- Holds one motor and one rotor shaft of a small quadcopter at a fixed gear distance.
- Datum: rotor axis; z up from the body's joint; x outboard (mm).
- Motor: can 8 x 16, axis at x -12.4, lower face at z -6.6, shaft down. It may reach 85 °C. Its leads leave inboard at z -1.1. It goes in from above with its pinion, 4.6 across, already on the shaft.
- Two bronze bushes, 4 outside, 2 long, oil filled: outer faces at z -7.4 and 6.6.
- Body: clamps the part between z -3.6 and -2.6 with 1.4 screws at (11.3, ±8.4) and (-24.5, 0). Openings in its floor: 22.8 across round the rotor, 10.3 round the motor.
- Gear wheel below, radius 10.8, rises to z -8.0.
- Loads: 0.4 N thrust, 0.5 N between the gears, 5 mN·m at the rotor.
- 200,000 a year.

Heat decides the material. A press fit in ABS would creep on an 85 °C can, so the holder is moulded in glass-filled nylon, which also bears the bushes' oil.

The motor's pocket is 7.95 mm for an 8 mm can and 9 mm deep. Its lowest 2.8 mm has no draft, so the grip is even there. Two windows air the can, and a slit on the inboard side grips the leads.

The bushes sit in 3.97 mm seats at the two ends of a tower, which puts their centres 12 mm apart. A rib joins tower and pocket and keeps the gear distance under load.

Three 1 mm legs run to the screws and fill the clamping gap. Ribs under the two outboard legs end at radius 11.25 and centre the part in the 11.4 mm radius opening. The pocket's floor stops at -7.45, which leaves 0.55 mm above the wheel.

The part in CadQuery (millimetres):

```python
"""Motor holder."""

from math import atan2, cos, degrees, hypot, radians, sin, tan
import cadquery as cq

WALL = 0.9
DRAFT = 0.6  # degrees, on ribs, bosses and bores
ARM_DEPTH = 4.5  # of the body, below its joint
CEILING = ARM_DEPTH - WALL
LEAD_D = 0.7
LEAD_Z = -1.1
LEAD_SLOT = 1.3
EAR_R, EAR_ANGLE, TAIL_EAR, EAR_T, LEG_W = 14.1, 36.5, 24.5, 1, 3.4  # the three screws and the legs to them
EARS = [(EAR_R * cos(radians(a)), EAR_R * sin(radians(a))) for a in (EAR_ANGLE, -EAR_ANGLE)] + [(-TAIL_EAR, 0)]
GEAR_WELL_R = 11.4
CLEAR = 1.6
MODULE = 0.4
PINION_TEETH = 9
GEAR_TEETH = 53
CENTRES = MODULE * (PINION_TEETH + GEAR_TEETH) / 2
TIGHT, BUSH_TIGHT, SEAT_GRIP = 0.05, 0.03, 2.8  # interference of press fits in plastic, and the length of a seat that has no draft
MOTOR_D = 8
MOTOR_Z = -6.6
HOLDER_WALL, POCKET_L, POCKET_HOLE, POCKET_WINDOW, WINDOW_FOOT = 0.85, 9, 5.4, 3.6, -2.2
BUSH_D = 4
BUSH_L = 2
BUSH_PROUD = 0.2
TOWER_Z, TOWER_D, TOWER_BORE = (MOTOR_Z - 0.6, 6.4), BUSH_D + 2 * HOLDER_WALL, 3.1


def rib(x0, x1, y0, y1, root, tip, draft=DRAFT):
    """A block of these sizes at its tip, which grows toward its root."""
    length = abs(tip - root)
    grow = 2 * length * tan(radians(draft))
    plane = cq.Plane(((x0 + x1) / 2, (y0 + y1) / 2, root), (1, 0, 0), (0, 0, tip - root))
    return cq.Workplane(plane).rect(x1 - x0 + grow, y1 - y0 + grow).extrude(length, taper=draft)


def post(x, y, d, root, tip, draft=DRAFT):
    """A boss or core pin of this diameter at its tip, which grows toward its root."""
    length = abs(tip - root)
    cone = cq.Solid.makeCone(
        d / 2 + length * tan(radians(draft)), d / 2, length, cq.Vector(x, y, root), cq.Vector(0, 0, tip - root)
    )
    return cq.Workplane(obj=cone)


def seat(x, z, d, depth, tight, way=1):
    """A press seat from its floor up: straight, then drafted, with a lead-in."""
    r, straight = (d - tight) / 2, min(SEAT_GRIP, depth - 0.3)
    mouth = r + (depth - 0.2 - straight) * tan(radians(DRAFT))
    profile = [(0, 0), (r, 0), (r, straight), (mouth, depth - 0.2), (mouth + 0.15, depth), (0, depth)]
    return (
        cq.Workplane("XZ", origin=(x, 0, z))
        .polyline([(i, way * h) for i, h in profile])
        .close()
        .revolve(360, (0, 0, 0), (0, 1, 0))
    )


def make_motor_holder():
    """Glass-filled nylon, which keeps its grip on a hot motor and bears the bushes' oil."""
    plate, pocket_d, pocket_top, half = (-CEILING, -CEILING + EAR_T), MOTOR_D + 2 * HOLDER_WALL, MOTOR_Z + POCKET_L, HOLDER_WALL / 2
    base = cq.Workplane("XY", origin=(0, 0, plate[0]))
    holder = base.circle(TOWER_D / 2 + 0.6).extrude(EAR_T)
    for x, y in EARS:
        leg = base.pushPoints([(x / 2, y / 2)]).slot2D(hypot(x, y) + LEG_W, LEG_W, degrees(atan2(y, x)))
        holder = holder.union(leg.extrude(EAR_T))
    for z in TOWER_Z:
        holder = holder.union(post(0, 0, TOWER_D, plate[0], z))
    for z in (MOTOR_Z - HOLDER_WALL, pocket_top):
        holder = holder.union(post(-CENTRES, 0, pocket_d, plate[0], z, 0.8))
    for z in (plate[0] - 2, pocket_top - 1.5):
        holder = holder.union(rib(-CENTRES, 0, -half, half, plate[0], z))
    # Ribs under the legs; their ends centre the holder in the gear well
    leg_rib = rib(0, GEAR_WELL_R - 0.15, -half, half, plate[0], plate[0] - 1.8)
    for s in (1, -1):
        holder = holder.union(leg_rib.rotate((0, 0, 0), (0, 0, 1), s * EAR_ANGLE))
    holder = holder.cut(seat(-CENTRES, MOTOR_Z, MOTOR_D, POCKET_L, TIGHT))
    holder = holder.cut(post(-CENTRES, 0, POCKET_HOLE, MOTOR_Z, MOTOR_Z - HOLDER_WALL, 5))
    # Two windows air the can. The slit grips its leads
    holder = holder.cut(
        rib(-CENTRES - POCKET_WINDOW / 2, -CENTRES + POCKET_WINDOW / 2, -MOTOR_D, MOTOR_D, pocket_top + 1, WINDOW_FOOT, 1)
    )
    holder = holder.cut(
        rib(-CENTRES - MOTOR_D, -CENTRES, -LEAD_SLOT / 2 + 0.02, LEAD_SLOT / 2 - 0.02, pocket_top + 1, LEAD_Z - LEAD_D)
    )
    for z, way in zip(TOWER_Z, (-1, 1)):
        depth = BUSH_L - BUSH_PROUD
        holder = holder.cut(seat(0, z - way * depth, BUSH_D, depth, BUSH_TIGHT, way))
    holder = holder.cut(post(0, 0, TOWER_BORE, TOWER_Z[1], TOWER_Z[0]))
    return holder.cut(base.pushPoints(EARS).circle(CLEAR / 2).extrude(EAR_T))


result = make_motor_holder()
```
